This is the floor frame of a six-legged motion platform. It holds three wedge blocks, each carrying the lower joints of two legs. 50 a year.

Datum: machine centre, plate underside. The three corners point to 90°, 210° and 330°.

- Each wedge covers 433 to 525 mm from the centre and 137 mm to each side of its corner line.
- Each wedge has four M10 threads, 455 and 501 mm out, 82 mm to each side, and takes two Ø8 x 22 dowels 478 mm out, 82 mm to each side. Screws and dowels go in from below.
- The leg pins stand 392 mm out. Each leg pushes or pulls with up to 6.4 kN.
- The plate lies flat on the floor, held by M16 anchors whose places are free.
- Motor leads hang down in the middle.
- An M5 earth lug and an M4 cable saddle are needed on top.
- Floor area: 1,200 x 1,100 mm at most. Dry room.

The wedges need a flat seat and accurate holes, and the floor backs the plate, so 15 mm S235 plate is enough. It is laser-cut, then drilled, reamed and tapped in a jig and painted. A spot of Ø14 round the M5 earth thread is masked and stays bare, because paint under the lug would insulate it.

The outline is a triangle with rounded corners, 1,057 x 948 mm, which just contains the wedges. The middle is cut out for the leads, leaving bands 118 mm wide along the sides. One Ø18 anchor hole sits 405 mm out in each corner, only 13 mm from the line of the leg pins, so an upward pull has little leverage to tip the corner.

The M10 holes are countersunk from below, because a proud head would lift the plate off the floor. The dowel holes are Ø7.98 for a press fit, and a 22 mm dowel stands 7 mm into the wedge. The earth and saddle threads are blind from the top, on the strip outside one wedge.

CAD program (CadQuery, mm):

```python
"""Base plate."""

import math

import cadquery as cq

PITCH = {3: 0.5, 4: 0.7, 5: 0.8, 6: 1, 8: 1.25, 10: 1.5}
CORE = {3: 2.5, 4: 3.3, 5: 4.2, 6: 5, 8: 6.8, 10: 8.5}
CLEAR = {3: 3.4, 4: 4.5, 5: 5.5, 6: 6.6, 8: 9, 10: 11}
CSK = {3: (6.72, 2), 5: (11.2, 3), 10: (22.4, 6)}  # ISO 10642 head and key
POINT = 0.3  # a drill's point, by its diameter
DOWEL_D = 8
DOWEL_GRIP = 0.02
CORNERS = (210, 330, 90)
BASE_T = 15
BASE_OUT = (386, 562, 105)  # centre to side, corner circle, blend
BASE_IN = (268, 340, 130)
ANCHOR_D, ANCHOR_R = 18, 405  # M16 floor anchors
WEDGE_OUT = 525
WEDGE_SCREWS_X, WEDGE_DOWEL_X = (-24, -70), -47
LOWER_SPAN = 164
EARTH_BASE = (0, 543)
EARTH_TAP = 7
EARTH_SADDLE = 40
SADDLE_TAP = 7


def half_section(*points):
    """A profile of (radius, z), turned about Z."""
    return cq.Workplane("XZ").polyline(points).close().revolve(360, (0, 0), (0, 1))


def tap(d, depth):
    """A blind tapped hole, drilled three pitches deeper than its thread."""
    r, core = d / 2, CORE[d] / 2
    drilled = depth + 3 * PITCH[d]
    return half_section(
        (0, 0),
        (r, 0),
        (r, -depth),
        (core, -depth),
        (core, -drilled),
        (0, -drilled - POINT * CORE[d]),
    )


def countersink(d, through):
    """A clearance hole going up from its countersunk mouth."""
    r, head = CLEAR[d] / 2, CSK[d][0] / 2
    return half_section((0, 0), (head, 0), (r, head - r), (r, through), (0, through))


def rounded_triangle(side, circle, blend):
    return (
        cq.Workplane("XY")
        .polygon(3, 4 * side)
        .extrude(BASE_T)
        .rotate((0, 0, 0), (0, 0, 1), CORNERS[2])
        .intersect(cq.Workplane("XY").circle(circle).extrude(BASE_T))
        .edges("|Z")
        .fillet(blend)
    )


def turned(point, angle):
    """A point of a corner's own frame, seen from the centre."""
    x, y = point
    c, s = math.cos(math.radians(angle)), math.sin(math.radians(angle))
    return (x * c - y * s, x * s + y * c)


SIDES = (1, -1)
WEDGE_SCREWS = [(x, s * LOWER_SPAN / 2) for x in WEDGE_SCREWS_X for s in SIDES]
WEDGE_DOWELS = [(WEDGE_DOWEL_X, s * LOWER_SPAN / 2) for s in SIDES]
BASE_SCREWS = [turned((WEDGE_OUT + x, y), a) for a in CORNERS for x, y in WEDGE_SCREWS]
BASE_DOWELS = [turned((WEDGE_OUT + x, y), a) for a in CORNERS for x, y in WEDGE_DOWELS]
ANCHORS = [turned((ANCHOR_R, 0), a) for a in CORNERS]
BASE_SADDLE = (EARTH_BASE[0] + EARTH_SADDLE, EARTH_BASE[1])

anchor_holes = cq.Workplane("XY").pushPoints(ANCHORS).circle(ANCHOR_D / 2).extrude(BASE_T)
dowel_holes = (
    cq.Workplane("XY")
    .pushPoints(BASE_DOWELS)
    .circle((DOWEL_D - DOWEL_GRIP) / 2)
    .extrude(BASE_T)
)
screw_hole = countersink(10, BASE_T).val()
screw_holes = (
    cq.Workplane("XY").pushPoints(BASE_SCREWS).eachpoint(lambda loc: screw_hole.moved(loc))
)

plate = (
    rounded_triangle(*BASE_OUT)
    .cut(rounded_triangle(*BASE_IN))
    .cut(anchor_holes)
    .cut(screw_holes)
    .cut(dowel_holes)
    .cut(tap(5, EARTH_TAP).translate((*EARTH_BASE, BASE_T)))
    .cut(tap(4, SADDLE_TAP).translate((*BASE_SADDLE, BASE_T)))
)

result = plate
```
